In a switch's panel handle, a pair of identical links couples the hand lever to an output sector. Design the link; 4,000 a year.

Both ends turn on 8 mm pins, 146 mm apart. The links run on either side of an 8 mm lever plate. Each has 7 mm between that plate and the housing, of which the pin's head takes 2 on one side and its clipped end 2.8 on the other.

The lever's pivot carries a spacer 15 mm across, in the same layer as the link. At one end of the stroke the pivot's centre comes to 24.6 mm along the link from the lever pin, and 11.2 mm to the side of the line through both pins. Nowhere else does anything come so close. On the other side of that line, the lower edge of the housing's sand-cast window comes up in mid-stroke: to 13.4 mm from the line at 25 mm along from the lever pin, and to 12.7 mm from it at 55 mm along.

Worst load: 250 N on the handle, 300 mm from the pivot, with the drive jammed in that position. The pair shares it, and it may pull or push. Indoor use.

The jam gives 250 x 300 / 11.2 = 6.7 kN, so 3.35 kN in each link.

A straight link 14 mm wide would come within 4.2 mm of the pivot's centre, where the spacer needs 7.5. So the link has a knee: 25 mm from the lever pin its middle line steps 5 mm away from the pivot. That leaves 1.3 mm of air.

On its other side the knee reaches 11.9 mm from the line, which leaves about 1.5 mm to the window's edge. A link 16 mm wide with a 5.5 mm step would leave less than 0.1 mm there. A sand casting varies by more than that, so such a link could foul the housing in mid-stroke.

The knee costs bending. In 4 mm plate, 3.35 kN over 56 mm² is 60 MPa, and 3.35 kN x 5 mm / (4 x 14² / 6) adds 128. That makes 188 MPa, so I take S355 rather than mild steel. When pushed, the link buckles sideways only at about 7 kN.

Laser cutting suits a flat shape with a knee, and the 8 mm eyes are reamed afterwards in 18 mm rounds. At 4 mm thick it just leaves room for the pin's clipped end. Zinc plated.

The part in OpenSCAD (millimetres):

```openscad
// Hand link.

$fn = 96;

FLANGE_H = 104;
HAND_LINK_T = 4;
HAND_PIN_D = 8;
HANDLE_PIVOT = [-18, FLANGE_H / 2];
SECTOR_PIVOT = [128, FLANGE_H / 2];
HAND_LINK_L = SECTOR_PIVOT[0] - HANDLE_PIVOT[0];
HAND_LINK_W = 14;
HAND_LINK_KNEE = [25, -5];
ORIGIN = [0, 0];

function polar(r, angle, about = ORIGIN) = about + r * [cos(angle), sin(angle)];

function heading(a, b) = atan2(b[1] - a[1], b[0] - a[0]);

function arc(r, from, to, about, steps = 12) =
    [for (k = [0 : steps]) polar(r, from + (to - from) * k / steps, about)];

// A strip of width t whose middle line runs from a to b, with a left bend of inner radius r at the knee.
module strip(t, a, knee, r, b) {
    before = heading(a, knee);
    after = heading(knee, b);
    bend = after - before;
    centre = polar((r + t / 2) / cos(bend / 2), before + bend / 2 + 90, knee);
    polygon(concat(
        [polar(t / 2, before - 90, a)],
        arc(r + t, before - 90, after - 90, centre),
        [polar(t / 2, after - 90, b), polar(t / 2, after + 90, b)],
        arc(r, after - 90, before - 90, centre),
        [polar(t / 2, before + 90, a)]
    ));
}

// Holes along z, reaching half of depth to each side of the XY plane.
module drill(d, places, depth) {
    for (place = places)
        translate(place) cylinder(d = d, h = depth, center = true);
}

// Its knee clears the spacer on the lever's pivot, which comes to its +y side. The lever pin is at the origin.
module hand_link() {
    eps = 0.1;
    ends = [ORIGIN, [HAND_LINK_L, 0]];
    difference() {
        linear_extrude(HAND_LINK_T, center = true)
            // Fillets where the strip runs into the round ends
            offset(r = -HAND_LINK_T) offset(delta = HAND_LINK_T)
                union() {
                    strip(HAND_LINK_W, ends[0], HAND_LINK_KNEE, 10, ends[1]);
                    for (end = ends)
                        translate(end) circle(9);
                }
        drill(HAND_PIN_D, ends, HAND_LINK_T + 2 * eps);
    }
}

hand_link();
```
